- 2,400 wheels a year, for pallets that roll in and out of a laser cutting machine at 340 mm/s.
- Track: a flat steel bar 30 mm wide. Datum: its middle plane. The axle's centre is 35 mm above the track.
- The wheel must also keep the pallet on its track sideways; its partner on the other side does the same in the opposite direction.
- Bearing: sealed 6204, 47 mm outside and 14 mm wide, centred on the datum.
- The pallet's side is 25 mm inboard of the datum; a chain runs 22 mm outboard, on a guide strip that starts 19.5 mm outboard and stands 6 mm above the track.
- Load: up to 2.5 kN, plus side pushes.
- Metal dust and slag grains lie on the track.

A 70 mm tread follows from the axle's height. It bears on 28 mm of the track, so the contact pressure is 0.418 x √(2,500 x 210,000 / (28 x 35)) = 306 MPa. C45 takes that without hardening, and steel crushes grains that would bed into a plastic tyre.

An 84 mm flange on the inboard side guides the pallet. It has 2 mm of play to the track and 3 mm to the pallet's side. One flange per wheel is enough, since the opposite wheel guards the other direction.

The wheel is turned from bar, the flange first, then tread, bearing seat and groove in one chucking, so the tread runs true to the bearing. The 46.99 mm seat is a press fit against an inboard shoulder. A side push on the flange drives the wheel inboard off its bearing, so a circlip closes the outboard end and takes that push. The outer face stops 14 mm from the datum, 8 mm short of the chain and 5.5 mm short of its guide strip.

The model, in build123d:

```python
"""Pallet wheel. Its bearing goes in from the outer end, against a shoulder; the bore circlip takes the track's push on the flange."""

from build123d import *

WHEEL_D = 70
WHEEL_SEAT = 46.99
BORE_GROOVE = 49.5
BORE_GROOVE_Z = (7.05, 8.9)


def outline(points):
    """A closed sketch through (u, v) or (u, v, corner radius)."""
    with BuildSketch() as sketch:
        Polygon(*[p[:2] for p in points], align=None)
        for u, v, radius in (p for p in points if len(p) > 2 and p[2]):
            fillet(sketch.vertices().sort_by_distance((u, v, 0))[0], radius)
    return sketch.sketch


def turned(profile, mode=Mode.ADD):
    """Revolves (radius, z) about the z axis."""
    revolve(Plane.XZ * outline(profile), axis=Axis.Z, mode=mode)


WHEEL_RIM = [(41, -22), (42, -21), (42, -18), (41, -17), (WHEEL_D / 2, -17), (WHEEL_D / 2, 13), (WHEEL_D / 2 - 1, 14)]
WHEEL_GROOVE = [(WHEEL_SEAT / 2, BORE_GROOVE_Z[1]), (BORE_GROOVE / 2, BORE_GROOVE_Z[1]), (BORE_GROOVE / 2, BORE_GROOVE_Z[0]), (WHEEL_SEAT / 2, BORE_GROOVE_Z[0])]
WHEEL_BORE = [(24, 14), (WHEEL_SEAT / 2, 13), *WHEEL_GROOVE, (WHEEL_SEAT / 2, -7), (20.5, -7), (20.5, -21.5), (21, -22)]

with BuildPart() as wheel:
    turned(WHEEL_RIM + WHEEL_BORE)

result = wheel.part
```
